Middle link of a robotic hand's index finger and thumb.
- Near pin on X at the origin, far pin parallel at z = 25; both 3 mm. Palm side is −Y.
- The near pin's head, 3.8 × 0.5 mm, lies at x = 5.5 to 6; its clip lies just outside x = −7.4.
- Near end straddles cheeks at x = −2.1 to 3.9, radius 7, and a spring reaching x = −6.3. The spring's leg presses on a face at y = 5.3.
- An angle sensor, 4.5 × 6.3 mm, faces those cheeks from +X at z = 6.3.
- Far end: identical cheeks round a pulley 2.3 wide, radius 3.6. They hold two 3 × 2 magnets 3.7 mm from the pin, at 85° and 185° from +Y toward +Z; a spring leg enters at x = −5.9, y = 3.15.
- Both joints stop at 0 and 90°, on shoulders 3.5 mm from the pin.
- A 0.6 mm tendon runs from y = −4.5 at the near pin to −3 at the far one; wires pass on +X.
- Palm side seats a 6 × 6 mm tactile pad.
- 25 N crosswise, 20 mm from the near pin.
- At most 18 mm thick; 20 a year.

Two precise pin holes in a small, loaded link call for 7075-T6, turned to 16 mm diameter and milled from each side. Both holes are reamed in one set-up, which keeps the pins parallel.

The near fork's spring-side arm is 1.1 mm thick: that is what remains between the spring and the flat for the pin's clip. Only flats on the arms meet the shoulders. Their round ends have a 3.2 mm radius and run 0.3 mm clear in between.

The tendon shifts 1.5 mm toward the pins' plane along the link, so it gets a straight 2.2 mm hole at y = −3.75, midway. Behind that hole the link is hollow to save mass, with a 0.6 mm wall left between them. A channel 6.3 mm wide on +X takes the wires across the joint axes. The pad's seat is cut only 0.8 mm deep, which leaves 2.3 mm of metal over the tendon hole.

CAD program (CadQuery, mm):

```python
"""Padded middle phalanx."""

from math import acos, atan2, cos, hypot, radians, sin, tan
import cadquery as cq

FINGER_R = 8
PROXIMAL = 33
MIDDLE = 25
PIN_D = 3
PIN_HEAD_D = 3.8
PIN_HEAD_H = 0.5
CLIP_FLAT = -7.4
ARM_R, ARM_END_R = 3.5, 3.2  # from the pin to the shoulders and to the arms' flats that stop on them; the arms' round ends run 0.3 clear
ARM_FILLET = 1.6
TAIL_Y = 2.5
FORK_FLOOR = 8.5
CHEEK_R = 7
CHEEK_LEFT, CHEEK_RIGHT, SIDE_PLAY, CHEEK_LEAD_ARC = -2.1, 3.9, 0.1, 120
SPRING_WALL, SPRING_ROOF, ROOF_FILLET = -6.3, 5.3, 2.1
PULLEY_SLOT = 2.5
PULLEY_R = (6, 4.5, 3)  # to the tendon's centre: 13.5 in all, so 21.2 mm of tendon close a digit
SLOT_DEPTH = (7.4, 6.3, 4.3)
TENDON_WAY_D = 2.2
CHANNEL_FLOOR, CHANNEL_BACK = 6, 2.8
POCKET_FLOOR, POCKET_R = 4.8, 1.1
HALL_POCKET = (4.8, 6.6)
HALL_Z = 6.3
JOINT_MAGNET_D, JOINT_MAGNET_T, MAGNET_R, MAGNET_ANGLES = 3, 2, 3.7, (85, 185)  # opposite poles: +110 to -110 mT, nowhere less than 1.5 mT a degree
PAD_SEAT_Y, PAD_SEATS = -7.2, {PROXIMAL: (11, 24), MIDDLE: (10, 19.5)}  # seats of the tactile pads on index and thumb
CORE_X, CORE_BACK, CORE_R, CORE_SHORT, CORE_WALL = (-5.6, 3.8), 4.8, 3.1, 8, 0.6  # the phalanges are hollow
SIDE_HOLE_D, SIDE_HOLE_Y, SIDE_HOLE_SHORT = 2, 1, 11  # into the hollow from the spring's side, so far before the far pin
LEG_X = -5.9
LEG_HOLE_D = 1.5
LEG_SEATED = 3
JOINT_SPRING = (0.55, 3.15, 0.56, 6, 84)  # 11 to 23 N mm; also in the last joints of index and thumb, which it keeps straight in a pinch
LEAD_IN = 0.3


def polar(r, angle):
    return r * cos(radians(angle)), r * sin(radians(angle))


def block(xs, ys, zs):
    return cq.Workplane("XY", origin=(xs[0], ys[0], zs[0])).box(xs[1] - xs[0], ys[1] - ys[0], zs[1] - zs[0], centered=False)


def bore(at, along, d, depth, point=False):
    """A hole from at, flat at its bottom or ending in a drill's point."""
    hole = cq.Workplane(cq.Plane(origin=at, normal=along)).circle(d / 2).extrude(depth)
    if point:
        tip = cq.Vector(*at) + cq.Vector(*along) * depth
        hole = hole.union(cq.Solid.makeCone(d / 2, 0, d / 2 / tan(radians(59)), tip, cq.Vector(*along)))
    return hole


def lead_in(at, along, d):
    """The chamfer at a hole's mouth."""
    return cq.Workplane(obj=cq.Solid.makeCone(d / 2 + LEAD_IN, d / 2, LEAD_IN, cq.Vector(*at), cq.Vector(*along)))


def tangent(centre, r, point, side):
    """Where a line from point touches the circle."""
    du, dv = point[0] - centre[0], point[1] - centre[1]
    a = atan2(dv, du) + side * acos(r / hypot(du, dv))
    return centre[0] + r * cos(a), centre[1] + r * sin(a)


def fork_slot(tail):
    """The room between a link's arms: cheeks, and beside them the spring under its roof."""
    out, left, right = FINGER_R + 1, CHEEK_LEFT - SIDE_PLAY, CHEEK_RIGHT + SIDE_PLAY
    return (
        cq.Workplane("XY", origin=(0, 0, -tail))
        .polyline([(SPRING_WALL, -out), (right, -out), (right, out), (left, out), (left, SPRING_ROOF), (SPRING_WALL, SPRING_ROOF)])
        .close()
        .extrude(tail + FORK_FLOOR)
        .edges("|Z").edges("<X").edges(">Y")
        .fillet(ROOF_FILLET)
    )


def arm_relief(tail):
    """What comes off the arms on the palm side. Only their flats meet the shoulder: beyond the heel when straight, beyond the toe when bent."""
    out, heel, toe = FINGER_R + 1, (TAIL_Y, -tail), (-ARM_R, TAIL_Y)
    start, end = tangent((0, 0), ARM_END_R, heel, -1), tangent((0, 0), ARM_END_R, toe, 1)
    return (
        cq.Workplane("YZ")
        .polyline([end, toe, (-ARM_R, FORK_FLOOR), (-out, FORK_FLOOR), (-out, -tail - 1), (TAIL_Y, -tail - 1), heel, start])
        .threePointArc(polar(ARM_END_R, 225), end)
        .close()
        .extrude(out, both=True)
        .edges("|X").edges(">Z").edges(">Y")
        .fillet(ARM_FILLET)
    )


def cheek_relief(z, r):
    """What comes off round the cheeks of the joint at z."""
    out, foot = FINGER_R + 1, z - ARM_R
    left, right = tangent((0, z), r, (-FINGER_R - 0.2, foot), -1), tangent((0, z), r, (FINGER_R + 0.2, foot), 1)
    return (
        cq.Workplane("YZ")
        .polyline([left, (-FINGER_R - 0.2, foot), (-out, foot), (-out, z + out), (out, z + out), (out, foot), (FINGER_R + 0.2, foot), right])
        .threePointArc((0, z + r), left)
        .close()
        .extrude(out, both=True)
    )


def side_pocket(size, y, z):
    return (
        cq.Workplane("YZ", origin=(POCKET_FLOOR, y, z))
        .rect(*size)
        .extrude(FINGER_R)
        .edges("|X")
        .fillet(POCKET_R)
    )


def magnet_places(z):
    return [(polar(MAGNET_R, a)[0], z + polar(MAGNET_R, a)[1]) for a in MAGNET_ANGLES]


def leg_hole_y(spring):
    """The spring's fixed leg bears on the back of its hole."""
    return spring[1] + spring[0] / 2 - LEG_HOLE_D / 2


def cut_fork(body, tail, top):
    """The near end of a phalanx: two arms, the wire channel, the Hall sensor's pocket and the pin's seat."""
    return (
        body.cut(fork_slot(tail))
        .cut(arm_relief(tail))
        .cut(block((CHANNEL_FLOOR, FINGER_R + 1), (-ARM_R, CHANNEL_BACK), (-tail - 1, top)))
        .cut(side_pocket(HALL_POCKET, 0, HALL_Z))
        .cut(block((-FINGER_R - 1, CLIP_FLAT), (-FINGER_R, FINGER_R), (-tail - 1, ARM_R)))
        .cut(bore((FINGER_R, 0, 0), (-1, 0, 0), PIN_D, 2 * FINGER_R))
        .cut(bore((CHANNEL_FLOOR, 0, 0), (-1, 0, 0), PIN_HEAD_D + 0.2, PIN_HEAD_H))
        .cut(lead_in((CHANNEL_FLOOR - PIN_HEAD_H, 0, 0), (-1, 0, 0), PIN_D))
    )


def cut_cheeks(body, z, r, joint):
    """The far end of a link: two round cheeks with the pulley between them, and the angle sensor's magnets."""
    out = FINGER_R + 1
    body = (
        body.cut(block((-out, CHEEK_LEFT), (-out, out), (z - ARM_R, z + out)))
        .cut(block((CHEEK_RIGHT, out), (-out, out), (z - ARM_R, z + out)))
        .cut(cheek_relief(z, r))
        .cut(block((-PULLEY_SLOT / 2, PULLEY_SLOT / 2), (-out, out), (z - SLOT_DEPTH[joint], z + out)))
        .cut(bore((FINGER_R, 0, z), (-1, 0, 0), PIN_D, 2 * FINGER_R))
        .cut(lead_in((CHEEK_RIGHT, 0, z), (-1, 0, 0), PIN_D))
    )
    for x, inward in ((CHEEK_LEFT, 1), (CHEEK_RIGHT, -1)):  # the rims lead the fork on
        rim = [(x, r - LEAD_IN), (x + inward * 2 * LEAD_IN, r + LEAD_IN), (x, r + LEAD_IN)]
        body = body.cut(
            cq.Workplane("XY", origin=(0, 0, z))
            .transformed(rotate=(90 - CHEEK_LEAD_ARC / 2, 0, 0))
            .polyline(rim)
            .close()
            .revolve(CHEEK_LEAD_ARC, (0, 0, 0), (1, 0, 0))
        )
    for place in magnet_places(z):
        body = body.cut(bore((CHEEK_RIGHT, *place), (-1, 0, 0), JOINT_MAGNET_D + 0.1, JOINT_MAGNET_T))
    return body


def tendon_way_y(joint):
    return -(PULLEY_R[joint - 1] + PULLEY_R[joint]) / 2


def core(length, joint):
    """A phalanx's hollow."""
    ys = (tendon_way_y(joint) + TENDON_WAY_D / 2 + CORE_WALL, CORE_BACK)
    return block(CORE_X, ys, (FORK_FLOOR, length - CORE_SHORT)).edges("|Z").fillet(CORE_R)


length = MIDDLE
tail = ARM_R
joint = 2

part = cq.Workplane("XY", origin=(0, 0, -tail)).circle(FINGER_R).extrude(tail + length + CHEEK_R + 0.5)
part = cut_fork(part, tail, length)
part = cut_cheeks(part, length, CHEEK_R, joint)
part = (
    part.cut(bore((0, tendon_way_y(joint), FORK_FLOOR), (0, 0, 1), TENDON_WAY_D, length - FORK_FLOOR - SLOT_DEPTH[joint]))
    .cut(core(length, joint))
    .cut(bore((-FINGER_R, SIDE_HOLE_Y, length - SIDE_HOLE_SHORT), (1, 0, 0), SIDE_HOLE_D, FINGER_R / 2))
    .cut(bore((LEG_X, leg_hole_y(JOINT_SPRING), length - ARM_R), (0, 0, -1), LEG_HOLE_D, LEG_SEATED + 0.5, point=True))
)

seat = block((-FINGER_R, FINGER_R), (-12, PAD_SEAT_Y), PAD_SEATS[length]).edges("|X").edges(">Y").fillet(ARM_FILLET)
result = part.cut(seat)
```
